A drone's battery must not rattle in its bay, and the crew must be able to shut the door on it by hand, with no more than about 30 N. One pad lies under the battery, on the door, and one above it, on a metal sheet.

The bay is 18.3 mm high. The battery is 60 x 60 mm, 15.5 mm thick, and weighs 98 g; it lies in the middle, so each pad has 1.4 mm while the door is pressed home. Two 3 mm pins hold the door by 3.8 mm holes, so when the hand lets go it can sink by 0.4 mm, and each pad then has up to 1.6 mm. Firm liners on the side walls stand 61.8 mm apart, and the lower pad must lie between them. The battery is changed after every flight of about 4 minutes, so the pads are pressed and released many times a day. Some rain and dust get in.

Two pads a craft make 4,000 a year.

With the door pressed home the gap is 1.4 mm, so a 2 mm pad is squeezed by 0.6 mm, or 30%. When the door has sunk onto its pins the gap is up to 1.6 mm, and the pad is still squeezed by 0.4 mm, or 20%. That takes up small differences between batteries and stops the rattle.

Soft open-cell foam keeps the door easy to shut. Over 60 x 57 mm, 25 N is a pressure of only 7 kPa, and a denser foam at the same squeeze would push the door too hard. The large area also spreads the battery's load in a fall over nearly its whole face.

At 60 x 57 mm the pad fits between the side liners with room to place it by hand. A self-adhesive back keeps it where it is when the battery is taken out. It has one thickness and 3 mm corners, so a steel-rule die cuts it from strip in one stroke.

CAD program (CadQuery, mm):

```python
"""Battery pad."""

import cadquery as cq

FOAM, DIE_R = (60, 57, 2), 3  # soft pads above and below the battery; radius of their corners

result = cq.Workplane("XY").box(*FOAM, centered=(True, True, False)).edges("|Z").fillet(DIE_R)
```
